Job: the lower sheet of the pleated air bag that curls an index finger. It is to be made in its working shape, swollen and partly curled.

It lies on a flat strip 25 mm wide, which is faced with TPU, as is the upper sheet. Measured along that strip from the knuckle, the bag runs from -27 to 95 mm. The strip bends by 26°, 60° and 25° about the joints at 0, 45 and 70 mm, at a radius of 23 mm.

The upper sheet has ridges every 17 mm, the first at -8.5 mm. Its edges stand 11.5 mm high at a ridge (6.9 mm at the first) and 3 mm in a trough (2.4 mm in the first and last), come down to the strip 3 mm before each end, and join yours over 3 mm. Thread ties 0.4 mm thick cross the strip under the ridges at -8.5, 25.5, 59.5 and 76.5 mm. In the troughs your sheet is held to the strip.

Pressure is 1.5 bar, with proof at 3 bar. Number: 50 a year.

Two sheets welded face to face need the same edge, so this one follows the upper sheet's wave along both sides. What is left to choose is the middle.

In each trough the middle comes down flat onto the strip, where the weld spot goes. Under each full ridge it sags 7 mm below the edges, which leaves 4.5 mm over the strip, and 2.7 mm under the lower first ridge. The 0.4 mm ties pass there without touching the bag.

The material is TPU-coated nylon, 0.4 mm thick, which is airtight and welds on both faces. It is heat-set over a comb that carries the three bends, as one strip from root to tip, so the only seams that pass the joints are the two along its sides. The sheet is 24 mm wide at the ridges and draws in to about 23 mm in the troughs, as a swollen bag does. It has no holes; air comes in from above.

The model, in build123d:

```python
"""Index bottom sheet.

X runs along the strip's straight root toward the fingertip, with the knuckle at 0; z = 0 lies 2.8 mm under the strip's upper face there.
"""

import functools
import math
from collections import namedtuple
from build123d import *

PITCH = 17  # from ridge to ridge
TIP_TAB = 10  # from the last trough to the tip
SHEET = 0.4  # nylon cloth, coated with TPU on both faces
BACKING_T = 1
RIM_T = 1
RIM_LEVEL = BACKING_T + SHEET
OPENER_TOP = RIM_LEVEL + RIM_T + SHEET
BAG_W, SEAM_W = 24, 3  # the bending bag, and the weld all round it
BAG_LEVEL = OPENER_TOP + SHEET  # the inside of its bottom sheet in a trough
FOLD_SHARP, FOLD_STEEP = 0.35, 0.25  # how much sharper the crests and steeper the flanks are than those of a plain wave
CREASE = 0.03  # rounds the crease between two lobes
PORT_D = 10
PORT_BLEND = 3  # the sheet runs out from the port's flat seat over this width
Pleat = namedtuple("Pleat", "ridge lift trough crest tab sag run full rise spread waist crisp")
SLACK = Pleat(10.5, 0, 6, 11.3, 3, 4, 4, 2.6, 1, 0, 1, 4)
PLUMP = Pleat(11.5, 3, 10.5, 16.5, 9, 7, 10, 5, 0.4, 1.2, 0.96, 1)  # under pressure
Kind = namedtuple("Kind", "pleat root hump port ridges ties bends", defaults=((),))
LONG_HINGES, BEND_R = (0, 45, 70), 23
LONG = Kind(SLACK, 27, 1, (-15, 6.5, 30), 5, (0, 2, 4, 5))
KINDS = {
    "Long": LONG,
    "Short": Kind(SLACK, 24, 0.6, (-13, 4.5, 10), 4, (0, 1, 3, 4)),
    "Index": LONG._replace(pleat=PLUMP, hump=0.6, port=(-15, 7.5, 30), bends=tuple(zip(LONG_HINGES, (26, 60, 25)))),
}


def ease(t):
    t = min(max(t, 0), 1)
    return t * t * (3 - 2 * t)


def mix(a, b, t):
    return a + (b - a) * t


def steps(start, end, step):
    count = round((end - start) / step)
    return [mix(start, end, k / count) for k in range(count + 1)]


def lifted(face, by):
    """The face that stands off a face(u, v) along its normal."""

    def point(u, v, nudge=0.001):
        normal = (face(u + nudge, v) - face(u - nudge, v)).cross(face(u, v + nudge) - face(u, v - nudge))
        return face(u, v) + normal.normalized() * by

    return point


def layer(low, high, along, bands):
    """The solid between two faces, lofted through its lengthwise sections, band by band so that seams stay crisp."""

    def strands(v):
        return [Edge.make_spline([face(u, v) for u in along], parameters=along) for face in (low, high)]

    def section(under, over):
        return Wire([under, Edge.make_line(under @ 1, over @ 1), over, Edge.make_line(over @ 0, under @ 0)])

    skins = [skin for across in bands for skin in Shell.make_loft([section(*strands(v)) for v in across]).faces()]
    rims = [Face.make_surface_from_curves(*strands(v)) for v in (bands[0][0], bands[-1][-1])]
    return Solid(Shell(skins + rims))


def cloth(face, along, bands, under, over):
    return layer(lifted(face, under), lifted(face, over), along, bands)


def tip(kind):
    return KINDS[kind].ridges * PITCH + TIP_TAB


def turns(kind, level=OPENER_TOP):
    """The strip's bends as (start, end, degrees), measured along the layer at a level."""
    bends, lag = [], 0
    for hinge, angle in KINDS[kind].bends:
        start = hinge - math.radians(angle) * BEND_R / 2 - lag
        bends.append((start, start + math.radians(angle) * (BEND_R + level - OPENER_TOP), angle))
        lag += math.radians(angle) * (OPENER_TOP - level)
    return bends


def course(kind, s, level=OPENER_TOP):
    """x and z at s, 2.8 mm under the strip's upper face, and how far the strip has turned there, in radians."""
    x = z = turn = done = 0
    radius = BEND_R - OPENER_TOP
    for start, end, angle in turns(kind, level):
        if s > start:
            after = turn + math.radians(angle) * min((s - start) / (end - start), 1)
            x += (start - done) * math.cos(turn) + radius * (math.sin(after) - math.sin(turn))
            z += (done - start) * math.sin(turn) + radius * (math.cos(after) - math.cos(turn))
            turn, done = after, min(s, end)
    return x + (s - done) * math.cos(turn), z - (s - done) * math.sin(turn), turn


def bag_point(kind, top, s, y):
    """The air side of a bag's top or bottom sheet, s along it and y across."""
    unit, last = KINDS[kind], tip(kind) - TIP_TAB
    pleat, share = unit.pleat, unit.hump if s < 0 else 1
    turn = 2 * math.pi * min(max(s, -PITCH), last) / PITCH
    rise = math.sin(turn / 2) ** 2
    shut = ease((s + unit.root - SEAM_W) / pleat.run) * ease((tip(kind) - SEAM_W - s) / pleat.run)
    lift = pleat.lift * shut * (1 - rise)
    edge = pleat.ridge * share * rise + lift
    shift = PITCH / (2 * math.pi) * (FOLD_SHARP * math.sin(turn) + FOLD_STEEP * math.sin(2 * turn) / 2)
    side = min(abs(y) / (BAG_W / 2 - SEAM_W), 1)
    dome, pillow = (1 - side**pleat.full) ** 2, (1 - side**4) ** 2
    y *= mix(1, pleat.waist, shut * (1 - rise**2))
    if not top:
        height = edge - (pleat.sag * share * rise + lift) * pillow
    else:
        lobe = ((rise + CREASE) ** pleat.rise - CREASE**pleat.rise) / ((1 + CREASE) ** pleat.rise - CREASE**pleat.rise)
        crest = mix(pleat.trough, pleat.crest, share**2)
        tube = mix(pleat.trough * dome, pleat.tab * pillow, ease((s - last) / (PITCH / 2) + 1))
        height = (mix(edge, crest * lobe, dome) ** pleat.crisp + (tube * shut * (1 - lobe)) ** pleat.crisp) ** (1 / pleat.crisp)
        shift *= 1 - pleat.spread * dome * shut
        at, seat, tilt = unit.port
        flat = 1 - ease((math.hypot(s + shift - at, y) - PORT_D / 2) / PORT_BLEND)
        height = mix(height, seat + (s + shift - at) * math.tan(math.radians(tilt)), flat)
    x, z, bend = course(kind, s + shift)
    return Vector(x + (BAG_LEVEL + height) * math.sin(bend), y, z + (BAG_LEVEL + height) * math.cos(bend))


def bag_face(kind, top):
    edge, weld = BAG_W / 2, BAG_W / 2 - SEAM_W
    return functools.partial(bag_point, kind, top), steps(-KINDS[kind].root, tip(kind), 1), [[-edge, -weld], steps(-weld, weld, 0.75), [weld, edge]]


@functools.cache
def bottom_sheet(kind):
    with BuildPart() as sheet:
        add(cloth(*bag_face(kind, False), -SHEET, 0))
    return sheet.part


result = bottom_sheet('Index')
```
